This part hangs under a spreader's hopper floor and carries the slide that meters the granules. Datum: shaft axis at the floor's underside; x rearward, y right, in mm.

- M4 screws at (-12, ±38) and (42, ±38). The flat floor ends at x 55.
- Slide: 62 wide, 1.21 thick, from x 11.5 to 82.2 when shut; it travels 25.2 rearward.
- The slide must be kept from lifting behind the floor.
- Outlet above: x 15 to 36, y ±26. Granules must fall freely.
- A crank's finger, a 12 mm disc 1.9 thick at y 18 to 19.9, drives the slide. Its centre moves from x 70.2 to 95.4, and it reaches 7.5 below the floor.
- At the datum: a 10 mm shaft, and a sleeve flange 18 across and 1.6 thick.
- Damp fertilizer dust must not jam it. 30,000 a year.

Packed dust is what jams a gate like this, so the track has no closed end. It is 62.6 mm wide and 1.6 mm deep, runs out at the rear, and begins exactly where the drop hole begins, at x 8. Each stroke pushes dirt out at one end or the other.

The drop hole narrows to 54 mm under the outlet, which leaves a 4 mm shelf under each edge of the slide. Behind the floor, two guides reach 2.7 mm over the slide's edges and hold it down. Windows under the guides let dirt out, and let the mould form their undersides without moving slides.

The plate is moulded in polypropylene, 129 x 90 x 4 mm, with 2.4 mm left under the track. The finger's slot is 41 x 4.9 mm, 2 mm longer than its sweep at each end. A shallow recess takes the sleeve's flange.

The part in FreeCAD (millimetres):

```python
"""Gate plate. The track runs out at the rear, and ends over the drop hole at the front, so the slide sweeps it clean both ways."""

import math

import FreeCAD as App
import Part
from FreeCAD import Vector


def polar(radius, angle):
    return Vector(radius * math.cos(math.radians(angle)), radius * math.sin(math.radians(angle)), 0)


def slant(x, z, angle):
    """A frame whose X rises at this angle toward the rear."""
    return App.Placement(Vector(x, 0, z), App.Rotation(Vector(0, 1, 0), -angle))


def facing(point, way, x_dir):
    """A frame at the point whose Z points this way."""
    return App.Placement(point, App.Rotation(x_dir, way.cross(x_dir), way, "ZXY"))


SIDES = (-1, 1)
UP = Vector(0, 0, 1)
DOWN = Vector(0, 0, -1)
RIGHT = Vector(0, 1, 0)
TUBE = 22
HANDLE_WALL = 2
SHEET = 1.9
PLATE = 3.04
DRAFT = 1
BORE_DRAFT = 0.6
M4_HOLE = 4.5
WASHER_T = 1.6
PLAY = 0.2
FRAME_SLOPE = 60
DIAGONAL = slant(0, 0, FRAME_SLOPE)
CROSSBAR_UP, CROSSBAR_BACK = 81, 3
CROSSBAR = DIAGONAL.multVec(Vector(CROSSBAR_UP, 0, -CROSSBAR_BACK))
FOOT_REAR = 93
FOOT_TOP = CROSSBAR.z + TUBE / 2 + PLATE
LOWER_SLOPE, UPPER_SLOPE, KNEE, UPPER_RUN = 73, 52, 358, 202
LOWER = slant(FOOT_REAR - 1, FOOT_TOP - PLATE, LOWER_SLOPE)
UPPER = LOWER * slant(KNEE, 0, UPPER_SLOPE - LOWER_SLOPE) * App.Placement(Vector(UPPER_RUN, 0, 0), App.Rotation())
STRAP_Y = TUBE / 2 + 2 * HANDLE_WALL
FLOOR_Z = 216
FUNNEL = (FLOOR_Z, 55, 52, 12), (283, 86, 151, 46)
OUTLET = [(15, 8), (25, -14), (36, -26), (32, 0), (36, 26), (15, 24)]
GATE_SCREWS = [(x, side * 38) for x in (-12, 42) for side in SIDES]
SHAFT_D = 10
SLEEVE_FLANGE = 18
PIVOT_UP, PIVOT_FORE = 61, 23
GAUGE = UPPER * facing(Vector(PIVOT_UP, STRAP_Y, PIVOT_FORE), RIGHT, UP)
ROD_SLOT_X = 44
LEVER_PIN_R = 42
LEVER_CRANK = 36
LEVER_SHUT = -20
LEVER_POSE = -7
LEVER_OPEN = 24
LEVER_Z = SHEET + 2 * WASHER_T
LINK_L = 30
LINK_Z = LEVER_Z - PLAY - SHEET
GATE_T = 4
GATE_W = 90
GATE_FRONT = -22
SLIDE_W = 62
TRACK_DEEP, TRACK_W, TRACK_FRONT, OVERTRAVEL = 1.6, SLIDE_W + 0.6, 8, 2
GUIDE_ENDS, GUIDE_OVER, GUIDE_T = (62, 98), 3, 2.4
CRANK_Y = STRAP_Y + LINK_Z
FUNNEL_SLOPE = math.degrees(math.atan2(FUNNEL[1][0] - FLOOR_Z, FUNNEL[1][1] - FUNNEL[0][1]))
BASE_UP = 40
BASE_OFF = 12
BASE = slant(FUNNEL[0][1], FLOOR_Z, FUNNEL_SLOPE).multVec(Vector(BASE_UP, 0, -BASE_OFF))
CRANK_POSE, CRANK_R, CRANK_ANGLE, FINGER_L, FINGER_D = 19, 23.5, -52, 32.7, 12  # the finger's middle stays level with the slide or above it
CRANK = facing(Vector(BASE.x, CRANK_Y, BASE.z), RIGHT, DOWN) * App.Placement(Vector(), App.Rotation(UP, CRANK_POSE))
CRANK_PIN = polar(CRANK_R, CRANK_ANGLE)


def rod_pin(lever):
    """The rod's upper pin in the gauge's straight slot, at this angle of the lever."""
    pin = polar(LEVER_PIN_R, lever - LEVER_CRANK)
    return Vector(ROD_SLOT_X, pin.y - math.sqrt(LINK_L**2 - (ROD_SLOT_X - pin.x) ** 2), 0)


def finger_x(lever):
    """Where the crank's finger holds the slide, at this angle of the lever."""
    top, posed = ((CRANK.inverse() * GAUGE).multVec(rod_pin(a)) for a in (lever, LEVER_POSE))
    rod, reach = math.hypot(posed.x - CRANK_PIN.x, posed.y - CRANK_PIN.y), math.hypot(top.x, top.y)
    pin = math.atan2(top.y, top.x) % math.tau + math.acos((reach**2 + CRANK_R**2 - rod**2) / (2 * reach * CRANK_R))
    return CRANK.multVec(polar(FINGER_L, math.degrees(pin) - CRANK_ANGLE)).x


FINGER_SHUT, FINGER_OPEN = (finger_x(a) for a in (LEVER_SHUT, LEVER_OPEN))
STROKE = FINGER_OPEN - FINGER_SHUT
SLIDE_REAR = FINGER_SHUT + FINGER_D
GATE_REAR = SLIDE_REAR + STROKE


def spread(draft):
    """How far a wall with this draft leans out at the plate's underside."""
    return GATE_T * math.tan(math.radians(draft))


def block(length, width, lean_x, lean_y):
    """A block as thick as the plate, this large at the underside, whose ends and sides lean in toward the top."""
    x, y = length / 2, width / 2
    wedge = Part.makeWedge(-x, -GATE_T, -y, -y + lean_y, -x + lean_x, x, 0, y, y - lean_y, x - lean_x)
    return wedge.rotated(Vector(), Vector(1, 0, 0), 90)


def rounded(length, width, radius, lean):
    """Such a block with round corners, of this radius at the underside."""
    x, y = length / 2 - radius, width / 2 - radius
    corners = [
        Part.makeCone(radius, radius - lean, GATE_T, Vector(0, 0, -GATE_T), UP, 90)
        .rotated(Vector(), UP, turn)
        .translated(Vector(side_x * x, side_y * y, 0))
        for turn, side_x, side_y in ((0, 1, 1), (90, -1, 1), (180, -1, -1), (270, 1, -1))
    ]
    middle = block(2 * x, width, 0, lean)
    return middle.multiFuse([block(length, 2 * y, lean, 0)] + corners).removeSplitter()


def guide_windows():
    """Under the guides: they let dirt out of the track, and the mould's steel in."""
    lean = spread(DRAFT)
    window = block(GUIDE_ENDS[1] - GUIDE_ENDS[0] + 1 + 2 * lean, GUIDE_OVER + 1 + 2 * lean, lean, lean)
    return [
        window.translated(Vector(sum(GUIDE_ENDS) / 2, side * (TRACK_W / 2 - GUIDE_OVER / 2), 0))
        for side in SIDES
    ]


(outlet_front, _), (outlet_rear, outlet_side) = OUTLET[0], OUTLET[4]

# the plate narrows toward the underside
plate = (
    rounded(GATE_REAR - GATE_FRONT, GATE_W, 4, spread(DRAFT))
    .rotated(Vector(0, 0, -GATE_T / 2), Vector(1, 0, 0), 180)
    .translated(Vector((GATE_FRONT + GATE_REAR) / 2, 0, 0))
)

# the slide's track, and the seat of the sleeve's flange
seat_r = SLEEVE_FLANGE / 2 + PLAY
track = Part.makeBox(GATE_REAR, TRACK_W, TRACK_DEEP, Vector(TRACK_FRONT, -TRACK_W / 2, -TRACK_DEEP)).multiFuse([
    Part.makeBox(TRACK_FRONT, 2 * seat_r, TRACK_DEEP, Vector(0, -seat_r, -TRACK_DEEP)),
    Part.makeCylinder(seat_r, TRACK_DEEP, Vector(0, 0, -TRACK_DEEP)),
])

# guides hold the slide down behind the hopper's floor
guide_l, guide_w = GUIDE_ENDS[1] - GUIDE_ENDS[0], 2 * GUIDE_OVER + 1
guide = Part.makeBox(guide_l, guide_w, GUIDE_T, Vector(GUIDE_ENDS[0], -guide_w / 2, 0))
guide = guide.makeFillet(1, [e for e in guide.Edges if abs(e.tangentAt(e.FirstParameter).z) > 0.5])
guides = [guide.translated(Vector(0, side * (TRACK_W + 1) / 2, 0)) for side in SIDES]

# the bores widen toward the underside
lean = spread(BORE_DRAFT)
drop_hole = (
    block(outlet_front - TRACK_FRONT + 2 * lean, TRACK_W + 2 * lean, lean, lean)
    .translated(Vector((TRACK_FRONT + outlet_front) / 2, 0, 0))
    .fuse(
        block(outlet_rear + 1 - TRACK_FRONT + 2 * lean, 2 * (outlet_side + 1) + 2 * lean, lean, lean)
        .translated(Vector((TRACK_FRONT + outlet_rear + 1) / 2, 0, 0))
    )
)
finger_slot = rounded(
    STROKE + FINGER_D + 2 * OVERTRAVEL + 2 * lean, SHEET + 3 + 2 * lean, 1 + lean, lean
).translated(Vector((FINGER_SHUT + FINGER_OPEN) / 2, CRANK_Y + SHEET / 2, 0))
shaft_hole = Part.makeCone(SHAFT_D / 2 + 0.6 + lean, SHAFT_D / 2 + 0.6, GATE_T, Vector(0, 0, -GATE_T))
screw_holes = [
    Part.makeCone(M4_HOLE / 2 + lean, M4_HOLE / 2, GATE_T, Vector(x, y, -GATE_T))
    for x, y in GATE_SCREWS
]

result = (
    plate.cut(track)
    .multiFuse(guides)
    .cut(guide_windows())
    .cut(drop_hole)
    .cut(finger_slot)
    .cut(shaft_hole)
    .cut(screw_holes)
    .removeSplitter()
)
Part.show(result)
```
